A push rod moves a prosthetic finger through a two-part link that stays stiff under pull and folds when pushed; this is the half at the rod. From the rod's 2 mm pin as datum, with x along the pull, the rod's fork is 2.1 mm wide and its floor lies 2.05 mm behind the pin; the other half has a fork of the same width, a 2.5 mm plastic shear pin at 8 mm along and 1.2 mm aside, and a bridge that bears on this half's back, 1.8 mm from the line of pull and 4.1 to 5.5 mm along; the window that follows the bridge, for the eye at the shear pin, has corners of 0.8 mm radius. The shear pin lets go at a pull of 490 N, folding reaches 120 degrees, the joint is greased but open to dust, and 800 are needed per year.

The piece is flat, so its outline is laser cut from 2 mm brass sheet, and both eyes are reamed in one jig to keep their distance. Brass runs well on the greased steel pin. The thickness leaves 0.1 mm of play in the forks.

The eye at the rod has a radius of 1.9 mm, which clears the fork's floor by 0.15 mm. Its bore is 2.04 mm, so the metal beside it measures 2 x 0.88 x 2 = 3.5 mm², and 490 N gives 140 MPa. The other eye, of 2.2 mm radius round a 2.54 mm bore, has a chamfered rim; 2 x 0.93 x 2 - 0.16 = 3.56 mm² is left beside the bore, so it is as strong. The neck between them is stressed most: at the bridge's near edge it is 2.8 mm deep and its middle lies 0.4 mm off the line of pull, so 490 / 5.6 + 490 x 0.4 / 2.6 gives about 160 MPa. The sheet must therefore be half-hard C260, which yields at about 350 MPa; soft sheet yields at 150 MPa or less and would stretch before the shear pin lets go.

The back is straight at 1.8 mm, where the bridge rests on it under pull and keeps the knee from bending the wrong way. The opposite edge is drawn in between the eyes.

The rim of the eye at the shear pin has a 0.4 mm chamfer on both edges wherever it stands above the back. Sharp edges would run 0.13 mm into the window's rounded corners beside the bridge; chamfered, the rim keeps the fork's 0.05 mm of play on each side there, straight or folded. The chamfer is filed after the outline is cut, with the file's smooth edge on the back, so that the bridge's seat stays whole.

The model, in build123d:

```python
"""Inner drive link."""

import cmath
import math
from build123d import *

LINK_PIN_D = 2
RIVET_D = 2.5
RUN = 0.04
FOLD_AT = 8 + 1.2j
EYE_R = 1.9
FOLD_R = 2.2
BRIDGE_Z = 1.8
TONGUE_HALF = 1
RIM_CHAMFER = 0.4  # clears the rounded corners of the other half's window


def uv(p):
    return p.real, p.imag


def outline(points):
    """A face through corners (u, v) or (u, v, radius)."""
    corners, runs = [complex(*p[:2]) for p in points], []
    for k, (p, c) in enumerate(zip(points, corners)):
        a, b = corners[k - 1] - c, corners[(k + 1) % len(corners)] - c
        a, b, r = a / abs(a), b / abs(b), p[2] if len(p) > 2 else 0
        half = abs(cmath.phase(a / b)) / 2
        runs.append([c + a * r / math.tan(half), c + (a + b) / abs(a + b) * r * (1 / math.sin(half) - 1), c + b * r / math.tan(half)] if r else [c])
    edges = []
    for run, after in zip(runs, runs[1:] + runs[:1]):
        if len(run) == 3:
            edges.append(Edge.make_three_point_arc(*map(uv, run)))
        if abs(after[0] - run[-1]) > 1e-6:
            edges.append(Edge.make_line(uv(run[-1]), uv(after[0])))
    face = Face(Wire(edges))
    return face if face.normal_at().Z > 0 else -face


def disc(d, centre=0j):
    return Pos(*uv(centre)) * Face(Wire.make_circle(d / 2))


CUT = Mode.SUBTRACT


def inner_link_profile():
    x, z = uv(FOLD_AT)
    with BuildSketch() as sketch:
        add(outline([(0, -EYE_R + 0.1), (x / 2, -1, 6), (x, z - FOLD_R + 0.05), (x, BRIDGE_Z), (0, BRIDGE_Z)]))
        add([disc(2 * EYE_R), disc(2 * FOLD_R, FOLD_AT)])
    return sketch.sketch.face()


def rim_chamfer():
    """What is filed off both edges of the shear pin's eye, above the back."""
    x, z = uv(FOLD_AT)
    r, h = FOLD_R + 0.1, TONGUE_HALF + 0.1
    corner = outline([(r, h - RIM_CHAMFER - 0.2), (r, h), (r - RIM_CHAMFER - 0.2, h)])
    ring = Solid.revolve(Plane.XZ * corner, 360, Axis.Z)
    above = Solid.extrude(Plane.XY.offset(BRIDGE_Z) * disc(10, x), (0, 0, 5))
    return [(Pos(x, 0, z) * Rot(X=side) * ring) & above for side in (90, -90)]


INNER_EYES = [(LINK_PIN_D + RUN, 0j), (RIVET_D + RUN, FOLD_AT)]

with BuildPart() as part:
    extrude(Plane.XZ * inner_link_profile(), TONGUE_HALF, both=True)
    add(rim_chamfer(), mode=CUT)
    for d, centre in INNER_EYES:
        extrude(Plane.XZ * disc(d, centre), 2, both=True, mode=CUT)

result = part.part
```
